Rear closure for the tilting camera housing under a toy quadcopter's nose, 300,000 a year. Datum: the tilt axis, with the camera looking level; sizes in mm.
- The housing's open rim lies 2.5 behind the axis. It is 13 high and 19 wide outside, with 2.5 corners, centred on the axis. Inside it is 10.7 high.
- The camera's flat flex, 9.5 wide with its end contacts, is threaded out through this piece at mid-height.
- The camera tilts from level to straight down, so this piece swings up. Two fixed ribs stand behind it, 5.8 to 7.0 either side of the middle. Each has a flat top 4.8 below the axis, from 6.5 to 9.5 behind it.
- This piece must stop the camera at level on those flat tops, and must clear the ribs through the rest of the swing.
- A user may force the stop with 50 N·mm.

The ribs' front corners are √(6.5² + 4.8²) = 8.1 mm from the axis. A square-edged back 5 mm behind the axis would sweep 8.2 mm and strike them. I round the rear edges by 2.3 mm, which brings the sweep down to 7.3 mm.

It is a shallow ABS cap, 2.5 mm deep with a 1 mm floor, moulded along the line of sight. Two tongues reach 1.2 mm into the housing and locate it top and bottom.

Two lugs stand 2.9 mm out from the back. Their undersides are 4.8 mm below the axis, so they land on the ribs' flat tops exactly when the camera is level. The 50 N·mm act on a lever of about 7.2 mm, or 3.5 N per lug; on a section 1.4 wide and 2.4 mm high that is 6 MPa.

The flex passes a slot of 10.4 x 1.2 mm, wide enough for its contact end.

The model, in OpenSCAD:

```openscad
// Camera back. The origin is on the tilt axis; z points forward along the line of sight, and x up.
//
// KEEL_FLOOR, the height of the ribs' flat tops, and TILT_AXIS are in the quadcopter's own frame, where z is up.

$fn = 96;

WALL = 1.0;
STOUT_RIB = 1.2;
PLAY = 0.1;
KEEL_FLOOR = 14.2;
TILT_STOP_Y = 5.8;
TILT_AXIS = [-43, 0, 19];
HOUSING_SPLIT = 2.5;
HOUSING_BACK = 5;
HOUSING_W = 19;
HOUSING_H = 13;
HOUSING_WALL = 1.1;
FLEX_W = 9.5;  // the tail that an 18-way, 0.5 pitch FH12 socket takes
FLEX_SLOT = [1.2, FLEX_W + 0.9];
CORNER_R = 2.5;
EDGE_R = 2.3;
POCKET_R = 1.5;
POCKET_TAPER = 25;
eps = 0.01;

module box(x0, x1, y0, y1, z0, z1) {
    translate([x0, y0, z0]) cube([x1 - x0, y1 - y0, z1 - z0]);
}

module both() {
    children();
    mirror([0, 1, 0]) children();
}

// Hull of a round child at the corner centres of an h by w rectangle with corner radius r
module rounded(h, w, r) {
    hull()
        for (x = [-1, 1], y = [-1, 1])
            translate([x * (h / 2 - r), y * (w / 2 - r), 0]) children();
}

module shell() {
    depth = HOUSING_BACK - HOUSING_SPLIT;
    translate([0, 0, -HOUSING_BACK])
        rounded(HOUSING_H, HOUSING_W, CORNER_R)
            rotate_extrude()
                polygon(concat(
                    [[0, 0], [0, depth], [CORNER_R, depth]],
                    [for (a = [0 : 3.75 : 90])
                        [CORNER_R - EDGE_R + EDGE_R * cos(a), EDGE_R - EDGE_R * sin(a)]]
                ));
}

module pocket() {
    depth = HOUSING_BACK - HOUSING_SPLIT - WALL;
    translate([0, 0, WALL - HOUSING_BACK])
        rounded(HOUSING_H - 2 * WALL - 0.2, HOUSING_W - 2 * WALL - 0.2, POCKET_R)
            cylinder(h = depth + eps,
                     r1 = POCKET_R - depth * tan(POCKET_TAPER),
                     r2 = POCKET_R + eps * tan(POCKET_TAPER));
}

inner = HOUSING_H / 2 - HOUSING_WALL - PLAY;
lug = KEEL_FLOOR - TILT_AXIS[2];

difference() {
    union() {
        difference() {
            shell();
            pocket();
        }
        // Two tongues that locate it in the housing, the stop lugs and the slot for the flex
        for (x = [inner - STOUT_RIB, -inner])
            box(x, x + STOUT_RIB, -5, 5, -HOUSING_BACK + 0.9, -HOUSING_SPLIT + 1.2);
        both()
            box(lug, lug + 2.4, TILT_STOP_Y - 0.1, TILT_STOP_Y + 1.3, -HOUSING_BACK - 2.9, -HOUSING_BACK + 0.5);
    }
    translate([0, 0, -HOUSING_BACK - eps])
        rounded(FLEX_SLOT[0], FLEX_SLOT[1], 0.3)
            cylinder(h = HOUSING_BACK + eps, r = 0.3);
}
```
